Six of these stand under the motors of a 21 g toy drone, 600,000 a year, and soften its landings, at worst a fall from 0.85 m onto one of them. On the motor's axis, with heights from the floor, the part drops from above through a 4.85 mm opening in a plastic cup whose rim ends at 2.4 mm; two opposite pockets beside the opening, 3.6 mm wide and 6 mm over both, have their floor at 5.3 mm, with a slot about 1.9 mm wide through the middle of each, and a 6 mm motor then closes the cup, with the 0.25 mm wide rim of its can at 6.1 mm and its flat end at 6.5 mm. Two 0.5 mm motor leads must get out sideways between motor and part, square to the line of the pockets, toward a duct on one side only.

Only the 2.4 mm below the cup's rim can give, so the part has to be soft but not limp. TPE of 70 Shore A, moulded as a hollow dome with a 0.9 mm sole and 0.8 mm sides, gives an estimated 11 N/mm. That is 26 N when the rim touches down, with 32 mJ stored. The full fall brings 175 mJ, so bending in the structure above and the craft's tumbling must take the rest.

The dome is 4.8 mm across and passes the opening. Two ears, 3.4 mm wide and 0.8 mm thick, fill the pockets up to the motor, which traps them under 0.2 mm of its rim, so no glue is needed. Two keys below the ears enter the slots.

A channel 1.8 mm wide and 1.6 mm deep lets the leads out. It runs right across, so the foot fits either way round and can't be put in backward.

The model, in FreeCAD:

```python
"""Foot."""

import math

import FreeCAD as App
import Part
from FreeCAD import Vector

DRAFT = 1
LEDGE_Z = 5.3  # the pockets' floor
LIP_Z = 4.5  # the channel's floor
FOOT_D = 4.8
FOOT_EARS_D = 5.9
FOOT_EAR_W = 3.4  # passes between four ribs higher in the cup, which grip the motor
FOOT_EAR_T = 0.8
FOOT_HOLLOW_D = 3.2
FOOT_SOLE_T = 0.9
FOOT_KEY_W = 1.6
FOOT_CHANNEL_W = 1.8
MOTOR_BOTTOM_Z = LEDGE_Z + FOOT_EAR_T


def turned(corners, rounds=()):
    """A body of revolution about z, from (radius, height) corners; rounds are (corner's number, radius)."""
    points = [Vector(r, 0, z) for r, z in corners]
    ends = [(p, p) for p in points]  # where the outline reaches and leaves each corner
    arcs = {}
    for corner, radius in rounds:
        p = points[corner]
        back = (points[corner - 1] - p).normalize()
        ahead = (points[(corner + 1) % len(points)] - p).normalize()
        inward = (back + ahead).normalize()
        half = back.getAngle(ahead) / 2
        start = p + back * (radius / math.tan(half))
        middle = p + inward * (radius / math.sin(half) - radius)
        end = p + ahead * (radius / math.tan(half))
        ends[corner] = (start, end)
        arcs[corner] = Part.Arc(start, middle, end).toShape()
    edges = []
    for i in range(len(points)):
        edges.append(Part.LineSegment(ends[i - 1][1], ends[i][0]).toShape())
        if i in arcs:
            edges.append(arcs[i])
    profile = Part.Face(Part.Wire(edges))
    return profile.revolve(Vector(0, 0, 0), Vector(0, 0, 1), 360)


def rectangle(width, length, z):
    """A rectangular wire centred on z, width along x and length along y."""
    x, y = width / 2, length / 2
    return Part.makePolygon([Vector(-x, -y, z), Vector(x, -y, z), Vector(x, y, z), Vector(-x, y, z), Vector(-x, -y, z)])


def drafted(width, length, top, bottom):
    """A block that narrows downward by the draft."""
    narrowing = 2 * (top - bottom) * math.tan(math.radians(DRAFT))
    return Part.makeLoft([rectangle(width, length, top), rectangle(width - narrowing, length - narrowing, bottom)], True, True)


def foot_skin():
    """A soft dome with two ears that lie under the motor, and two keys for the cup's slots. It fits either way round."""
    ears = turned([(0, LEDGE_Z), (FOOT_EARS_D / 2 - 0.02, LEDGE_Z), (FOOT_EARS_D / 2, MOTOR_BOTTOM_Z), (0, MOTOR_BOTTOM_Z)])
    ears = ears.common(drafted(FOOT_EAR_W, 2 * FOOT_EARS_D, MOTOR_BOTTOM_Z, LEDGE_Z))
    skin = turned([(0, 0), (FOOT_D / 2 - 0.08, 0), (FOOT_D / 2, MOTOR_BOTTOM_Z), (0, MOTOR_BOTTOM_Z)], [(1, FOOT_D / 2 - 0.3)])
    keys = Part.makeLoft([
        rectangle(width, length, z)
        for z, length, width in ((FOOT_D / 2, FOOT_D - 0.6, FOOT_KEY_W - 0.15), (LEDGE_Z, FOOT_EARS_D - 0.3, FOOT_KEY_W))
    ], True, True)
    return skin.fuse(ears).removeSplitter().fuse(keys).removeSplitter()


def foot_room():
    """The foot's hollow, and the channel right across it that lets the motor leads out toward the duct."""
    room = turned([(0, FOOT_SOLE_T), (FOOT_HOLLOW_D / 2 - 0.1, FOOT_SOLE_T), (FOOT_HOLLOW_D / 2, MOTOR_BOTTOM_Z), (0, MOTOR_BOTTOM_Z)],
                  [(1, FOOT_HOLLOW_D / 2 - 0.3)])
    channel = drafted(2 * FOOT_EARS_D, FOOT_CHANNEL_W, MOTOR_BOTTOM_Z, LIP_Z)
    return room.fuse(channel).removeSplitter()


result = foot_skin().cut(foot_room()).removeSplitter()
Part.show(result)
```
